Two of these parts, alike and back to back, form the cage that holds the rollers of a mecanum wheel. Datum: the wheel's axis and the middle plane where the two meet.

- Seven steel pins, 2 x 36 mm, evenly spaced. Their middles lie on a 27 mm radius in the middle plane, at 45 degrees to the axis; seen from outside, the outer ends lean anticlockwise.
- On each pin turns a barrel roller, 31 long, 14 mm at the crown and about 10 at the ends. It needs free room all round.
- The floor touches at 34 mm radius; only rollers may reach it.
- A hub of 33.9 mm, with a key 2.2 wide and 1 high, passes through the plate beside the beam and 3.5 mm into the other, whose outer end takes a cap of 33.9 mm. Flanges 40 mm wide clamp the pair from outside; the one beside the beam is 1.1 thick.
- A beam lies 18.1 mm from the middle plane.
- Up to 3.1 N along a pin.
- Pins must find their places as the second plate is lowered; a ring nest keeps the seven rollers at their angle meanwhile.
- 120,000 a year.

The plate is a drum with seven lobes, one for each pin end. The drum's 34 mm bore takes the hub and the cap, and a closed groove in its wall takes the key. A recess in the outer face sinks the clamping flange, so the one beside the beam lies flush.

Under each lobe a ridge reaches down to the pin, and its face stands square to the pin, 0.3 mm from the roller's end. Elsewhere the plate is cut back 0.8 mm from the tyre. The lobes end within 33.5 mm radius, short of the floor.

Seven slanted pins must enter at once. Each pocket is therefore open toward the middle plane and starts with a funnel, 0.7 mm wider on each side, before two flats 1.96 mm apart grip the pin. Open pockets also let the mould part along the axis without slides, in spite of the 45 degree pins.

The plate is ABS, stiff enough for thin lobes. Small reliefs keep the gate scars of neighbouring parts from holding the joint open.

The part in CadQuery (millimetres):

```python
"""Wheel plate a."""

import math
import cadquery as cq

M = 8  # depth of the cutting bodies
PLAY = 0.1  # small clearance
DRAFT = 0.6
WHEEL_R, WHEEL_W = 34, 32
ROLLERS, ROLLER_ANGLE = 7, 45
ROLLER_R = 27  # from the wheel's axis to a roller's
ROLLER_L = 31
ROLLER_END_D = 10
ROLLER_PLAY = 0.3
TYRE_GAP = 0.8  # to the plates; the bore's play and the end float take 0.3 of it
ROLLER_PIN_D, ROLLER_PIN_L = 2, 36
PIN_GRIP, PIN_LEAD = 1.96, 0.7  # between the flats of a pin's pocket, and the funnel before them
PLATE_T = 2.1
LOBE = [(23.8, 2.6), (25.4, 7), (30, 7.2), (31.6, 10.8), (27.6, 17.4), (22, 18)]  # outline: radial, tangential
LOBE_ROUND, LOBE_VALLEY, LOBE_FOOT, LOBE_DRAFT = 2.5, 2, 8.4, 3
LOBE_FACET = [(30.5, 10), (13, 18.5), (27, 17.3)]  # crease from the tip to the root, and the facet's lowest corner
LOBE_FACET_DROP = 5.2
KEEL = (16, 24, 21)  # under a lobe: where it starts and is deepest, radially, and where it ends, tangentially
DRUM_D, DRUM_T, DRUM_DRAFT = 34, 1, 1
RIM_D = 40
RIM_T = 1.1
KEY_W, KEY_H, KEY_PLAY = 2, 1, 0.15
SCAR_D, SCAR_H = 3, 0.6  # reliefs in a plate for the gates' scars on the other plate, the hub and the cap
LEAD_IN = 0.3


def level(x, y, z, way=1):
    """The workplane at height z with its origin over (x, y), facing up or down."""
    return cq.Workplane(cq.Plane((x, y, z), (1, 0, 0), (0, 0, way)))


def rotated(x, y, angle):
    """A point turned about the origin."""
    c, s = math.cos(math.radians(angle)), math.sin(math.radians(angle))
    return x * c - y * s, x * s + y * c


def block(x0, x1, y0, y1, z0, z1, corner=0.0):
    """A block that has its size at z0 and narrows by the draft toward z1."""
    way = 1 if z1 > z0 else -1
    foot = cq.Sketch().rect(abs(x1 - x0), abs(y1 - y0))
    if corner > 0:
        foot = foot.vertices().fillet(corner)
    return level((x0 + x1) / 2, (y0 + y1) / 2, z0, way).placeSketch(foot).extrude(abs(z1 - z0), taper=DRAFT)


def peg(x, y, d, z0, z1):
    """A round boss or hole that has its size at z0 and narrows by the draft toward z1."""
    way = 1 if z1 > z0 else -1
    return level(x, y, z0, way).circle(d / 2).extrude(abs(z1 - z0), taper=DRAFT)


def turned(points):
    """Revolves a profile of (radius, height) about z."""
    return cq.Workplane("XZ").polyline(points).close().revolve(360, (0, 0, 0), (0, 1, 0))


def roller_frame(k):
    """The middle of roller k, with z along its pin."""
    return cq.Location((0, 0, 0), (0, 0, 1), 360 * k / ROLLERS) * cq.Location((ROLLER_R, 0, 0), (1, 0, 0), -ROLLER_ANGLE)


def roller_room():
    """The room of a roller, whose outline follows the wheel's circle."""
    crown = 2 * (WHEEL_R - ROLLER_R + TYRE_GAP)
    end = ROLLER_END_D + 2 * TYRE_GAP
    length = ROLLER_L + 2 * (ROLLER_PLAY - PLAY / 2)
    return (
        cq.Workplane("XZ")
        .moveTo(end / 2, -length / 2)
        .threePointArc((crown / 2, 0), (end / 2, length / 2))
        .lineTo(0, length / 2)
        .lineTo(0, -length / 2)
        .close()
        .revolve(360, (0, 0, 0), (0, 1, 0))
    )


def keel():
    """The ridge under the first lobe. Its front face is square to the roller's pin; its end leans, as the mould's halves shut on it."""
    start, deepest, end = KEEL
    face = (ROLLER_L / 2 + ROLLER_PLAY) / math.sin(math.radians(ROLLER_ANGLE))  # tangential plus axial place of that face
    sections = [
        cq.Wire.makePolygon([(r, face - z, z), (tip, face - z, z), (tip, back, z), (r, back, z)], close=True)
        for z, r, tip, back in ((LOBE_FOOT, deepest, WHEEL_R + 1, end - 1), (WHEEL_W / 2 - PLATE_T, start, WHEEL_R + 2, end))
    ]
    return cq.Workplane(obj=cq.Solid.makeLoft(sections, True))


def under_plate():
    """All that lies under the lobed plate, on the rollers' side."""
    room = level(0, 0, WHEEL_W / 2 - PLATE_T, -1).box(4 * WHEEL_R, 4 * WHEEL_R, 3 * WHEEL_W, centered=(True, True, False))
    ridge = keel()
    for k in range(ROLLERS):
        room = room.cut(ridge.rotate((0, 0, 0), (0, 0, 1), 360 * k / ROLLERS))
    return room


def lobed_outline(shrink, z):
    points = [(*rotated(r, t, 360 * k / ROLLERS), 0) for k in range(ROLLERS) for r, t in LOBE]
    wire = cq.Wire.makePolygon(points, close=True)
    if shrink:
        wire = wire.offset2D(-shrink, "intersection")[0]
    face = cq.Face.makeFromWires(wire)
    face = face.fillet2D(LOBE_ROUND - shrink, [v for v in face.Vertices() if math.hypot(v.X, v.Y) > ROLLER_R + 3])
    face = face.fillet2D(LOBE_VALLEY + shrink, [v for v in face.Vertices() if math.hypot(v.X, v.Y) < ROLLER_R])
    return face.outerWire().moved(cq.Location((0, 0, z)))


def pin_pocket():
    """The room of a pin's end in the first lobe, swept toward the wheel's middle: a funnel leads it between two flats that grip."""
    radius, end = ROLLER_PIN_D / 2 + PLAY / 4, ROLLER_PIN_L / 2 + PLAY
    near, high, far = (rotated(*p, ROLLER_ANGLE) for p in ((ROLLER_L / 2 - 2, radius), (end, radius), (end, PLAY / 4 - radius)))
    mouth, flat = ROLLER_L / 2 + ROLLER_PLAY - PLAY, PIN_GRIP / 2
    pocket = (
        cq.Workplane("YZ", origin=(ROLLER_R - 2 * radius, 0, 0))
        .polyline([near, high, far, (far[0] + PLAY, LOBE_FOOT - 1), (near[0], LOBE_FOOT - 1)])
        .close()
        .extrude(4 * radius)
    )
    half = [(flat + PIN_LEAD + PLAY, 0), (flat + PIN_LEAD + PLAY, mouth), (flat, mouth + PIN_LEAD + PLAY), (flat, ROLLER_PIN_L)]
    funnel = (
        cq.Workplane("XZ", origin=(0, M, 0))
        .polyline(half + [(-r, s) for r, s in reversed(half)])
        .close()
        .extrude(2 * M)
    )
    return pocket.intersect(cq.Workplane(obj=funnel.val().moved(roller_frame(0))))


def keyway(wall=0.0):
    """The groove in a plate's drum for the hub's key, or with a wall the rib that closes it."""
    half = KEY_W / 2 + PLAY + KEY_PLAY + wall
    return block(DRUM_D / 2 - 1, DRUM_D / 2 + KEY_H + KEY_PLAY + wall, -half, half, WHEEL_W / 2, 0)


def scar_relief():
    """It lies across the drum from the gate, where the other plate's gate comes to stand."""
    return cq.Workplane(obj=cq.Solid.makeCone(SCAR_D / 2 + LEAD_IN, SCAR_D / 2, SCAR_H, cq.Vector(0, -(DRUM_D + DRUM_T) / 2, 0)))


top, under = WHEEL_W / 2, WHEEL_W / 2 - PLATE_T
crease_tip, crease_root, corner = (cq.Vector(r, t, top - drop) for (r, t), drop in zip(LOBE_FACET, (0, 0, LOBE_FACET_DROP)))
crease = crease_root - crease_tip
facet = (
    cq.Workplane(cq.Plane(corner, crease, (corner - crease_tip).cross(crease)))
    .box(4 * WHEEL_R, 4 * WHEEL_R, M, centered=(True, True, False))
    .intersect(block(crease_root.x, WHEEL_R + 1, 0, KEEL[2], top + 1, LOBE_FOOT - 1))
)

taper = (top - LOBE_FOOT + 1) * math.tan(math.radians(LOBE_DRAFT))
plate = cq.Workplane(obj=cq.Solid.makeLoft([lobed_outline(0, LOBE_FOOT - 1), lobed_outline(taper, top)], True))
plate = plate.cut(under_plate())
pocket = pin_pocket()
for k in range(ROLLERS):
    for tool in (facet, pocket):
        plate = plate.cut(tool.rotate((0, 0, 0), (0, 0, 1), 360 * k / ROLLERS))
room = roller_room().val()
for k in range(ROLLERS):
    plate = plate.cut(cq.Workplane(obj=room.moved(roller_frame(k))))

flare = top * math.tan(math.radians(DRUM_DRAFT))
plate = (
    plate
    .union(turned([(0, 0), (DRUM_D / 2 + DRUM_T, 0), (DRUM_D / 2 + DRUM_T + flare, under + PLAY), (0, under + PLAY)]))
    .union(keyway(DRUM_T))
    .cut(turned([(0, 0), (DRUM_D / 2, 0), (DRUM_D / 2 + flare, top - RIM_T - LEAD_IN), (DRUM_D / 2 + flare + LEAD_IN, top - RIM_T), (0, top - RIM_T)]))
    .cut(peg(0, 0, RIM_D + 2 * PLAY, top, top - RIM_T))
    .cut(block(-RIM_D / 2 - SCAR_H, RIM_D / 2 + SCAR_H, -SCAR_D / 2, SCAR_D / 2, top, top - RIM_T, corner=SCAR_H / 2))
    .cut(keyway())
    .cut(scar_relief())
)

result = plate
```
